Each wheel of a combat robot runs on one bearing, and this part carries that bearing on a flat plate beside the motor. Axial positions are outward from the plate.

- Bearing: 55 mm outside, 19 mm wide, from 9.5 to 28.5 mm. Its inner ring is 40 mm across and turns.
- A fixed centring ring, 54.95 mm in diameter, stands on the plate up to 9.3 mm and must locate this part.
- The plate has three M6 threads on a 39 mm radius at 90°, 210° and 330°. The cap heads are 10 mm across and driven from outside.
- Motor screw heads, 10.5 mm across, stand on the plate on a 45 mm radius at 30°, 150° and 270°.
- A turning flange, 62 mm across, begins at 32.5 mm.
- A landing puts 800 N upward at 41 mm; a side blow puts 330 N along the axle.

Two a year.

The bearing and the centring ring share one diameter, so a single 55 mm bore runs 28.5 mm deep from the plate side. Turned in one set-up with the flange face, it holds the bearing square and on centre. The bore is K7, 54.979 to 55.009 mm, so the bearing may have up to 0.021 mm of grip or up to 0.022 mm of play. Grip alone can't be trusted in a side blow: the centring ring, 0.2 mm behind the bearing, stops it from moving inward.

A 2.5 mm shoulder with a 50 mm opening stops the bearing from moving outward and stays 5 mm clear of the turning inner ring. The whole part is 31 mm long, 1.5 mm short of the turning flange.

The barrel is 65 mm across. Its 5 mm wall is stiff, and the screw heads still pass it by 1.5 mm. The flange is 92 mm across and 6 mm thick. Three flats, 38.5 mm from the centre, are milled to miss the motor's screw heads by 1.25 mm.

The landing's 33 N m, over the 58.5 mm height of the screw triangle, pulls about 560 N on the two lower screws together, which is little for M6. 6061 turns cleanly and keeps the part light.

The part in FreeCAD (millimetres):

```python
"""Bearing support. Its flange lies on the plate beside the motor at z = 0, and Z runs outward."""

import math
import FreeCAD as App
import Part
from FreeCAD import Vector

LEAD_IN = 0.8
RIM_PCD = 78
LUG_D = 14
LUG_ANGLES = (30, 150, 270)
BRACKET_X = 64
BRACKET_T = 4
BEARING_OD = 55
BEARING_W = 19
BEARING_X = 77.5
SUPPORT_D, SUPPORT_FLANGE_D, SUPPORT_FLANGE_T, SUPPORT_FLAT, SHOULDER_T, SHOULDER_D = 65, 92, 6, 38.5, 2.5, 50  # its flats clear the motor's screws
CLEAR = {3: 3.4, 4: 4.5, 5: 5.5, 6: 6.6}
BRACKET_FACE = BRACKET_X + BRACKET_T
SUPPORT_SEAT = BEARING_X + BEARING_W - BRACKET_FACE
SUPPORT_L = SUPPORT_SEAT + SHOULDER_T


def polar(radius, angles):
    return [Vector(radius * math.cos(math.radians(a)), radius * math.sin(math.radians(a)), 0) for a in angles]


SUPPORT_SCREWS = polar(RIM_PCD / 2, [angle + 60 for angle in LUG_ANGLES])  # a key reaches them from outside, through three windows in the wheel's rim

support = Part.makeCylinder(SUPPORT_D / 2, SUPPORT_L)
support = support.makeChamfer(LEAD_IN, [e for e in support.Edges if e.CenterOfMass.z > SUPPORT_L - LEAD_IN])

flange = Part.makeCylinder(SUPPORT_FLANGE_D / 2, SUPPORT_FLANGE_T)
flat = Part.makeBox(LUG_D, SUPPORT_FLANGE_D, SUPPORT_FLANGE_T, Vector(SUPPORT_FLAT, -SUPPORT_FLANGE_D / 2, 0))
for angle in LUG_ANGLES:
    flange = flange.cut(flat.rotated(Vector(0, 0, 0), Vector(0, 0, 1), angle))
for screw in SUPPORT_SCREWS:
    flange = flange.cut(Part.makeCylinder(CLEAR[6] / 2, SUPPORT_FLANGE_T, screw))
support = support.fuse(flange).removeSplitter()

support = support.cut(Part.makeCylinder(SHOULDER_D / 2, SUPPORT_L))
support = support.cut(Part.makeCylinder(BEARING_OD / 2, SUPPORT_SEAT))
support = support.cut(Part.makeCone(BEARING_OD / 2 + LEAD_IN, BEARING_OD / 2, LEAD_IN))

result = support
Part.show(result)
```
